On a small aircraft's tail, a hollow corner piece joins the right tailplane to its fin and holds the rudder's lower end.

Datum: the tailplane's trailing edge at the joint; distances run forward.

- Tailplane end: chord 140 mm, 17 thick; a 4.3 mm hole at 122 and a slot at 60.
- The fin rises 63° from the tailplane's plane and leans 9° aft in its own plane, about a point 60 forward. Its foot has the same chord and thickness.
- The fin starts 18.3 mm up its own axis, with a 4.3 mm hole at 121, a slot at 94 and a 2.3 mm screw pilot at 107.
- Rudder: a 1.2 mm hinge wire, about 40 forward, is held here. The rudder's foot and its 3.2 mm lever swing ±22° just below the fin. The lever's fork is up to 5 mm wide, and ends 9.4 ahead of the wire, where it is 3.6 wide. The servo's arm, 9 mm long with a 3.6 mm tip, drives it from an axis 16.5 ahead of the wire, and swings ±21° in the same space.
- The servo in the fin needs a stop under it, and its plug a seat.
- Three-core leads pass through.
- Side load 6.4 N, 100 mm up the fin.
- 20 a year.

Two aerofoils meet here at a compound angle, with a lever swinging inside the corner. Sintering makes that shape in one piece of PA12, where a mould would need several cores.

The tailplane's section turns through 63° about an axis 12 mm above its chord. A wedge then leans the fin 9° aft. Walls are 0.8 mm, with 1 mm end ribs. The fin's side load bends the corner by 6.4 N × 100 mm = 0.64 N m, which the closed section carries as a tube.

Each end has two 4 mm pegs. The tailplane joint is bonded. The fin is held by one tapping screw from below, through a 3 mm seat, so that fin and rudder can come off for service. A web ties the screw's boss to both skins.

The hinge wire ends in a 5 mm boss. Above it is a chamber for the lever and the servo's arm, a post stops the servo, and a pocket holds its plug. A window in the end rib lets the leads through.

The fork sets the chamber's width. At 22° its corner reaches 9.4 × sin 22° + 1.8 × cos 22° = 5.19 mm from the middle. A chamber of 5.2 mm a side would leave a gap of 0.01 mm, where sintering can err by 0.2 mm or more, so the rudder might rub or jam. The chamber is therefore 5.5 mm a side from 7 mm ahead of the wire forward, which leaves 0.31 mm. A plain skin would be only about 0.35 mm thick there, so it swells outside by up to 0.5 mm, between 4 and 12 mm ahead of the wire, to keep a wall of 0.8 mm.

The top of the servo arm's tip, about 0.45 mm of it, swings in the fin's foot, and reaches 9 × sin 21° + 1.8 = 5.0 mm from the middle. There too, 5.2 mm a side would leave under 0.2 mm. The fin's designer is asked to make the fin's share of the chamber 5.5 mm a side, and to carry the swelling on over the fin's lowest 2.5 mm.

The part in FreeCAD (millimetres):

```python
"""Right fin joiner."""

import math
import FreeCAD as App
import Part
from FreeCAD import Vector

WALL = 0.8  # the skin
BOND = 0.1  # glue line
DIHEDRAL = 11.2
FIN_LEAN = 15.7
TAIL_INCIDENCE = -10  # the tailplane is fixed nose-down by this angle
BEND, BEND_R = 90 - FIN_LEAN - DIHEDRAL, 12  # from tailplane to fin
TRAILING_EDGE = 0.9
END_GAP = 0.7
X, Z = Vector(1, 0, 0), Vector(0, 0, 1)


def at(x, y, z, axis=Z, angle=0):
    return App.Placement(Vector(x, y, z), App.Rotation(axis, angle))


def placed(place, shape):
    return shape.transformed(place.toMatrix())


class Panel:
    """A straight-tapered panel of NACA four-digit section; root and tip are (leading edge, trailing edge, thickness)."""

    def __init__(self, span, root, tip):
        self.span, self.root, self.tip = span, root, tip

    def row(self, y):
        return [a + (b - a) * y / self.span for a, b in zip(self.root, self.tip)]

    def point(self, y, t):
        """Round the section: t runs from -1 at the trailing edge below, through 0 at the nose, to 1 above."""
        front, rear, thick = self.row(y)
        s = t * t
        half = 5 * thick * (0.2969 * abs(t) - 0.126 * s - 0.3516 * s**2 + 0.2843 * s**3 - 0.1036 * s**4) + TRAILING_EDGE / 2 * s
        return Vector(front + (rear - front) * s, y, math.copysign(half, t))

    def skin(self, x, y, side):
        front, rear, _ = self.row(y)
        return self.point(y, side * math.sqrt((x - front) / (rear - front))).z

    def mid(self, x, y):
        return Vector(x, y, (self.skin(x, y, 1) + self.skin(x, y, -1)) / 2)

    def solid_edge(self, y, wall):
        """How far ahead of the trailing edge the room inside ends."""
        front, rear, thick = self.row(y)
        return (2 * wall + 1.2 - TRAILING_EDGE) * (rear - front) / (2.3 * thick) if wall else 0

    def section(self, y, wall=0):
        front, rear, _ = self.row(y)
        last = math.sqrt(1 - self.solid_edge(y, wall) / (rear - front))
        points = []
        for k in range(-14, 15):
            t = last * k / 14
            along = (self.point(y, t + 1e-4) - self.point(y, t - 1e-4)).normalize()
            points.append(self.point(y, t) + Vector(along.z, 0, -along.x) * wall)
        return closed(points)


class Surface:
    """A hinged surface with a round nose, between two (x, y) points of its hinge line."""

    def __init__(self, panel, inner, outer):
        self.panel, self.inner, self.outer = panel, inner, outer

    def hinge(self, y):
        a, b = self.panel.mid(*self.inner), self.panel.mid(*self.outer)
        return a + (b - a) * ((y - a.y) / (b.y - a.y))

    def frame(self, y):
        """On the hinge line, with y along it."""
        along = (self.hinge(y + 1) - self.hinge(y)).normalize()
        aft = along.cross(Z).normalize()
        return App.Placement(self.hinge(y), App.Rotation(aft, along, aft.cross(along)))


TAIL_PANEL = Panel(294, (-216, 0, 19.5), (-150, -10, 17))
FIN_PANEL = Panel(206, (-140, 0, 17), (-61, 15, 8.5))
BEND_END = at(TAIL_PANEL.tip[1], TAIL_PANEL.span, BEND_R, X, BEND) * at(0, 0, -BEND_R)  # in the tailplane's frame
FIN_WEDGE, FIN_WEDGE_X = TAIL_INCIDENCE * math.sin(math.radians(BEND)), -60  # its foot is a wedge, which stands the fin upright again
FIN = BEND_END * at(FIN_WEDGE_X, 0, 0, Z, FIN_WEDGE) * at(-FIN_WEDGE_X, 0, 0)
RUDDER = Surface(FIN_PANEL, (-38.5, 19), (-23, 188))
EAR = 3  # thickness of the seat under the fin's tapping screw
PEG_D = 4
PEG_LENGTH = 6
JOINER_PEGS, FIN_PEGS, FIN_SCREW_X = (-132, -70), (-121, -94), -107
FIN_SPLIT = RUDDER.inner[1] - END_GAP
WIRE_HOLE = 1.5
SERVO_CONNECTOR = (9.6, 4.3, 15)
RUDDER_OFFSET = 16.5
RUDDER_SERVO = RUDDER.frame(RUDDER.inner[1]) * at(-RUDDER_OFFSET, 1.9, 0, X, 180)
BOSS_END = -7.4
RUDDER_PLUG = RUDDER_SERVO * at(-31, 5.6, 0, X, 90) * at(0, 0, 0, Z, 90)
WIRES = {"rudder": (RUDDER, 4, 192)}  # surface, start, length


def curve(points):
    spline = Part.BSplineCurve()
    spline.interpolate(Points=points, Parameters=[float(k) for k in range(len(points))])
    return spline.toShape()


def closed(points):
    return Part.Wire([curve(points), Part.makeLine(points[-1], points[0])])


def block(x0, x1, y0, y1, z0, z1):
    return Part.makeBox(x1 - x0, y1 - y0, z1 - z0, Vector(x0, y0, z0))


def steps(a, b, count):
    return [a + (b - a) * k / (count - 1) for k in range(count)]


def bend_form(top, wall=0):
    """In the tailplane's frame: the bend, and the fin's foot up to that height."""
    bend = Part.Face(TAIL_PANEL.section(TAIL_PANEL.span, wall)).revolve(Vector(0, TAIL_PANEL.span, BEND_R), X, BEND)
    foot = Part.makeLoft([placed(BEND_END, FIN_PANEL.section(0, wall)), placed(FIN, FIN_PANEL.section(top, wall))], True, True)
    return bend.fuse(foot).removeSplitter()


OVER = at(0, 0, 0, X, 180)  # turns a peg to point toward the tailplane
ALONG_Y = at(0, 0, 0, X, -90)


def pin(place, d, z0, z1):
    return placed(place * at(0, 0, z0), Part.makeCylinder(d / 2, z1 - z0))


def turned(place, profile):
    """A body of revolution about the place's z, through (radius, z) corners."""
    points = [Vector(r, 0, z) for r, z in profile]
    return placed(place, Part.Face(Part.makePolygon(points + points[:1])).revolve(Vector(0, 0, 0), Z, 360))


def peg(place, d=PEG_D, length=PEG_LENGTH, root=0.5):
    return turned(place, [(0, -root), (d / 2, -root), (d / 2, length - 0.6), (d / 2 - 0.6, length), (0, length)])


def prism(outline, way):
    return Part.Face(Part.makePolygon(outline + outline[:1])).extrude(way)


def pocket(connector, z0, z1, play=BOND):
    a, b = (size / 2 + play for size in connector[:2])
    return block(-a, a, -b, b, z0, z1)


def rib_windows(panel, y, bays, margin=3):
    """Lightening holes through a rib, each between two shares of the chord."""
    front, rear, _ = panel.row(y)
    holes = []
    for bay in bays:
        xs = [front + (rear - front) * share for share in steps(*bay, 3)]
        top, low = ([Vector(x, y - 3, panel.skin(x, y, side) - side * margin) for x in xs] for side in (1, -1))
        outline = Part.Wire([
            Part.Arc(*top).toShape(),
            Part.makeLine(top[2], low[2]),
            Part.Arc(*low[::-1]).toShape(),
            Part.makeLine(low[0], top[0]),
        ])
        hole = Part.Face(outline).extrude(Vector(0, 6, 0))
        corners = [e for e in hole.Edges if e.BoundBox.YLength > 5]
        holes.append(hole.makeFillet(0.3 * min(e.Length for e in outline.Edges), corners))
    return holes


def wire_place(name):
    surface, start, _ = WIRES[name]
    return surface.frame(start) * ALONG_Y


def wire_hole(name, before, after):
    return pin(wire_place(name), WIRE_HOLE, -before, WIRES[name][2] + after)


def span_peg(panel, x, y):
    return App.Placement(panel.mid(x, y), App.Rotation()) * ALONG_Y


FIN_SCREW = at(FIN_SCREW_X, FIN_SPLIT - EAR, 0, X, 90)


def fin_web(half, y0, y1):
    """It ties the screw's boss to both skins."""
    return block(FIN_SCREW_X - half, FIN_SCREW_X + half, FIN_SPLIT + y0, FIN_SPLIT + y1, -12, 12)


def fin_peg(x):
    """It lies along the rudder's hinge, as the wire does."""
    return App.Placement(Vector(x, FIN_SPLIT, 0), RUDDER.frame(FIN_SPLIT).Rotation) * ALONG_Y


def tiller_room():
    outline = [(4, 3.6), (0, 3.7), (-7, 5.5), (-22, 5.5), (-22, -5.5), (-7, -5.5), (0, -3.7), (4, -3.6)]
    room = prism([Vector(x, BOSS_END - 0.9, z) for x, z in outline], Vector(0, 0.8 - BOSS_END, 0))
    return placed(RUDDER.frame(RUDDER.inner[1]), room)


def tiller_swell():
    """It stands out of both skins beside the lever's chamber, which is then cut from it, and keeps the wall there."""
    foot = RUDDER.hinge(FIN_SPLIT - 8)
    outline = [(-3, 5.3), (-7, 6.3), (-14, 6.3), (-14, -6.3), (-7, -6.3), (-3, -5.3)]
    return prism([foot + Vector(x, 0, z) for x, z in outline], RUDDER.hinge(FIN_SPLIT) - foot)


def make_right_fin_joiner():
    """In the tailplane's frame: the bend, and the foot of the fin, which holds the rudder's wire.
    The origin is at the root of the tailplane's trailing edge, with x aft, y outboard and z up;
    the datum, that edge at the joint, is at x = -10, y = 294."""
    room = bend_form(FIN_SPLIT - 1, WALL)
    room = room.cut([
        block(-200, 0, 0, TAIL_PANEL.span + 1, -20, 10),
        placed(FIN, pin(FIN_SCREW, 8.2, -EAR, 50)),
        placed(FIN * RUDDER.frame(RUDDER.inner[1]), block(-23.2, 5.5, BOSS_END - 2, 3, -10, 10)),
    ])
    room = room.cut([
        placed(FIN, fin_web(1.5, -10, 0)),
        placed(FIN * RUDDER_PLUG, pocket(SERVO_CONNECTOR, -7, 1, 1.2)),
    ])
    room = room.cut(placed(FIN, pin(wire_place("rudder"), 5, -1.5, 8))).removeSplitter()

    joiner = bend_form(FIN_SPLIT).cut(room)
    pegs = [peg(span_peg(TAIL_PANEL, x, TAIL_PANEL.span) * OVER) for x in JOINER_PEGS]
    pegs += [peg(FIN * fin_peg(x), root=0.8) for x in FIN_PEGS]
    joiner = joiner.fuse(pegs).removeSplitter()
    joiner = joiner.fuse(placed(FIN * RUDDER_SERVO, block(-20, -13, 0, 6, -3, 3))).removeSplitter()  # the post that sets the servo's height
    joiner = joiner.fuse(placed(FIN, tiller_swell())).removeSplitter()
    joiner = joiner.cut([
        placed(FIN, tiller_room()),
        placed(FIN, wire_hole("rudder", 0.3, 0)),
        placed(FIN, pin(FIN_SCREW, 3.2, -EAR - 1, 1)),
        placed(FIN, pin(FIN_SCREW, 6.4, 0, 50)),
    ])
    joiner = joiner.cut([
        placed(FIN * RUDDER_PLUG, pocket(SERVO_CONNECTOR, -15.5, 2)),
        *rib_windows(TAIL_PANEL, TAIL_PANEL.span - 1.5, [(0.33, 0.5)], 4),
    ])
    return joiner.removeSplitter()


result = make_right_fin_joiner()
Part.show(result)
```
